A powered lever pushes on the front of a hiker's thigh with up to 77 N and pulls it back as hard, through a piece that spreads the push and anchors the cuff. From the thigh's axis, a 4 mm cross pin lies 104 mm ahead; the lever's tip on it is 22 mm wide, its hollow back bears on two rims, 4.5 mm behind the pin and about 9 mm to each side of the middle, it runs past the pin above and below, and it must tilt 20 degrees each way and no more. A 38 mm strap, laid double, ties on at the inner side; at the outer side, a clasp with its middle 38 degrees from the front and a 4 mm bar 11 mm ahead of that, straight for 23 mm, must snap on by hand and hold 125 N. A soft pad lies behind at 90.5 mm radius; sweat and rain are normal, and 20,000 are made a year.

The piece is a curved shell with anchors on its front, which suits a moulding; PA6-GF30 gives the stiffness. The shell is 2.5 mm thick, 118 x 72 mm, with its outside at 93 mm radius, so 77 N spreads to about 9 kPa.

Two hollow ridges with 2.6 mm walls carry the pin. They stand 22.8 mm apart, 0.4 mm clear of the lever on each side. Between them the shell is cut away above and below, which leaves a bridge 37.4 mm high. The lever meets the bridge's edges at about 20 degrees, so the bridge is the tilt stop.

On the inner side a 7 x 44 mm slot leaves a bar for the strap. On the outer side a hook, 23 mm wide and 3 thick, takes the clasp; its mouth is 0.3 mm tighter than the bar, and the shell is 0.8 mm thicker round its root. Slanted slots vent the back of the pad.

The model, in CadQuery:

```python
"""Thigh plate."""

import math
import cadquery as cq

PLATE_PIN = 104  # cuff axis to the plate's pin
DRAFT = 1
LEVER_W = 26
PLATE_PIN_D = 4
CUFF_R = 93  # inside of the strap, outside of the plate
PLATE_T, PLATE_W, PLATE_H, PLATE_END_H = 2.5, 118, 72, 62
CHEEK_X, CHEEK_W, CHEEK_WALL, BRIDGE_H = 11.4, 10, 2.6, 37.4
CHEEK_ROWS = [(-37, 8.4, 5.2), (-20, 13.2, 1.2), (0, 15.3, 0), (20, 13.2, 1.2), (37, 8.4, 5.2)]  # along the plate, height above it, flare; they rise to the pin
CHEEK_BLEND = 4
VENT_X0, VENT_X1, VENT_W, VENT_PITCH, VENT_SLOPE, VENT_COUNT = 26, 42, 2, 5.3, 35, 11
HOOK_W, HOOK_T, HOOK_WINDOW, HOOK_BARB_AT, HOOK_SNAP = 23, 3, 27, 3.5, 0.3
HOOK_LAND, HOOK_LAND_X, HOOK_LAND_H = (15, 44), 50.3, 0.8  # the plate is thicker round the hook's root
STRAP_SLOT_X, STRAP_SLOT_W, STRAP_SLOT_H = 49.5, 7, 44
CLASP_ANGLE = 38
CLASP_R = 95.8
CLASP_L = 26
CLASP_T = 4
CLASP_BAR = (CLASP_T - CLASP_L) / 2


def outline(corners, plane="XY", origin=(0, 0, 0)):
    """A polygon of (x, y, corner radius)."""
    points, arcs = [cq.Vector(x, y) for x, y, _ in corners], []
    for before, point, after, (_, _, radius) in zip(points[-1:] + points, points, points[1:] + points[:1], corners):
        a, b = (before - point).normalized(), (after - point).normalized()
        half = a.getAngle(b) / 2
        reach = radius / math.tan(half)
        arcs.append((point + a * reach, point + (a + b).normalized() * (radius * (1 / math.sin(half) - 1)), point + b * reach))
    path = cq.Workplane(plane, origin=origin).moveTo(arcs[-1][2].x, arcs[-1][2].y)
    for start, middle, end in arcs:
        path = path.lineTo(start.x, start.y)
        if (start - end).Length > 1e-6:
            path = path.threePointArc((middle.x, middle.y), (end.x, end.y))
    return path.close().val()


def grown(wire, by):
    return wire.offset2D(by, "intersection")[0]


def drafted(wire, z0, z1, draft=DRAFT):
    """A sketch drawn from z0 to z1, narrowing as it goes; a negative draft widens it."""
    far = grown(wire, -abs(z1 - z0) * math.tan(math.radians(draft)))
    solid = cq.Solid.makeLoft([wire.translate(cq.Vector(0, 0, z0)), far.translate(cq.Vector(0, 0, z1))], True)
    return cq.Workplane(obj=solid)


def rounded_box(size, radius, at=(0, 0)):
    return outline([(at[0] + i * size[0] / 2, at[1] + j * size[1] / 2, radius) for i, j in ((-1, -1), (1, -1), (1, 1), (-1, 1))])


def cheek(side, inset=0):
    """The rounded ridge on one side of the lever, which blends into the plate; inset gives its hollow."""
    foot, rows = CUFF_R - 12, []
    for y, high, flare in CHEEK_ROWS:
        inner, outer, top = CHEEK_X + flare + inset, CHEEK_X + CHEEK_W + flare / 2 - inset, CUFF_R + high - inset
        toe, crown = math.sqrt(CUFF_R ** 2 - (outer + 0.9) ** 2), outer - inner - 0.8
        skirt = [(outer + 1.4, foot, 0)] if inset else [(outer + 6, foot, 0), (outer + 6, toe - 2.2, 0), (outer + 0.9, toe + 0.2, CHEEK_BLEND)]
        corners = [(inner - 0.3, foot, 0), *skirt, (outer - 0.6, top, 0.62 * crown), (inner + 0.2, top, 0.33 * crown)]
        rows.append(outline([(side * x, z, r) for x, z, r in corners], "XZ", (0, y, 0)))
    return cq.Workplane(obj=cq.Solid.makeLoft(rows))


def by_clasp(along, out):
    """From the clasp's middle to the plate's x and z."""
    c, s = math.cos(math.radians(CLASP_ANGLE)), math.sin(math.radians(CLASP_ANGLE))
    return along * c + (CLASP_R + out) * s, (CLASP_R + out) * c - along * s


HOOK_BARB, HOOK_THROAT = CLASP_BAR - HOOK_BARB_AT, CLASP_T / 2 + 0.15
HOOK_MOUTH = math.sqrt((CUFF_R + HOOK_LAND_H) ** 2 - HOOK_BARB ** 2) - CLASP_R + CLASP_T - HOOK_SNAP
HOOK_X, HOOK_TIP = by_clasp(CLASP_BAR, 0)[0] + HOOK_THROAT, by_clasp(HOOK_BARB - 2, HOOK_MOUTH + 1)


def hook_throat():
    """The room of the clasp's bar, which the core reaches through a window in the plate."""
    lip = by_clasp(HOOK_BARB + 1.6, HOOK_THROAT)
    root = lip[1] - (HOOK_X - lip[0]) * math.tan(math.radians(CLASP_ANGLE))
    profile = outline([(HOOK_TIP[0] - 0.4, root - 20, 0), (HOOK_X + 1, root - 20, 0), (HOOK_X, root, 2), (*lip, 1.5), (*by_clasp(HOOK_BARB + 0.3, HOOK_MOUTH - 0.25), 0.8), (*HOOK_TIP, 0)], "XZ")
    prism = cq.Workplane("XZ").add(profile).toPending().extrude(HOOK_WINDOW, both=True)
    return prism.intersect(drafted(rounded_box((2 * (HOOK_X + 0.3), HOOK_WINDOW), 2.5), root - 20, CUFF_R))


def hook_land():
    crown = cq.Workplane("XZ").circle(CUFF_R + HOOK_LAND_H).extrude(PLATE_H, both=True)
    return crown.intersect(drafted(rounded_box(HOOK_LAND, 5, (HOOK_LAND_X, 0)), CUFF_R - 25, CUFF_R))


def clasp_catch():
    """A hook moulded on the plate. The strap pulls the clasp against its post; a barb keeps it in when the strap is slack."""
    back, foot = HOOK_X + HOOK_T, math.sqrt(CUFF_R ** 2 - HOOK_X ** 2) - 8
    brow = by_clasp(HOOK_BARB - 2, HOOK_THROAT + HOOK_T)
    profile = outline([(HOOK_TIP[0] + 1, foot, 0), (back + 1.8, foot, 0), (back, brow[1] - (back - brow[0]) * math.tan(math.radians(CLASP_ANGLE)), 4), (*brow, 2.5), (*HOOK_TIP, 0)], "XZ")
    prism = cq.Workplane("XZ").add(profile).toPending().extrude(HOOK_W, both=True)
    return prism.intersect(drafted(rounded_box((2 * PLATE_W, HOOK_W), 0), foot, CUFF_R + 5))


def thigh_plate_moulding():
    """About the cuff's axis, which lies along y; z runs forward."""
    back, half, mouth = CUFF_R - PLATE_T, PLATE_W / 2, CHEEK_X + CHEEK_ROWS[0][2]
    plan = outline([(-half, -PLATE_END_H / 2, 16), (-30, -PLATE_H / 2, 60), (30, -PLATE_H / 2, 60), (half, -PLATE_END_H / 2, 16),
                    (half, PLATE_END_H / 2, 16), (30, PLATE_H / 2, 60), (-30, PLATE_H / 2, 60), (-half, PLATE_END_H / 2, 16)])
    plate = (
        cq.Workplane("XZ")
        .circle(CUFF_R)
        .extrude(PLATE_H, both=True)
        .union(cheek(1))
        .union(cheek(-1))
        .union(hook_land())
        .union(clasp_catch())
        .cut(hook_throat())
        .intersect(drafted(plan, CUFF_R - 30, CUFF_R + 20))
    )
    for side in (1, -1):
        plate = plate.cut(cheek(side, CHEEK_WALL).intersect(drafted(grown(plan, -CHEEK_WALL), CUFF_R - 30, CUFF_R + 20)))
        notch = [(-CHEEK_X - 0.2, BRIDGE_H / 2, 1.5), (CHEEK_X + 0.2, BRIDGE_H / 2, 1.5), (mouth, PLATE_H / 2 + 4, 0), (-mouth, PLATE_H / 2 + 4, 0)]
        plate = plate.cut(drafted(outline([(side * x, side * y, r) for x, y, r in notch]), back - 3, CUFF_R + 1, -DRAFT))  # its edge stops the tilt
        for k in range(VENT_COUNT):
            middle = cq.Vector(side * (VENT_X0 + VENT_X1) / 2, (k - (VENT_COUNT - 1) / 2) * VENT_PITCH - 0.5, 0)
            length = (VENT_X1 - VENT_X0) / math.cos(math.radians(VENT_SLOPE)) * (0.6 if k in (0, VENT_COUNT - 1) else 1)
            vent = rounded_box((length, VENT_W - 0.3), 0.6).moved(cq.Location(middle, cq.Vector(0, 0, 1), -side * VENT_SLOPE))
            plate = plate.cut(drafted(vent, CUFF_R - 16, CUFF_R, -DRAFT))
    plate = plate.cut(drafted(rounded_box((STRAP_SLOT_W, STRAP_SLOT_H), 3, (-STRAP_SLOT_X, 0)), CUFF_R - 22, CUFF_R, -DRAFT))
    return plate.cut(cq.Workplane("XZ").circle(back).extrude(PLATE_H, both=True))


pin_hole = cq.Workplane("YZ", origin=(-LEVER_W, 0, PLATE_PIN)).circle(PLATE_PIN_D / 2).extrude(2 * LEVER_W)

result = thigh_plate_moulding().cut(pin_hole)
```
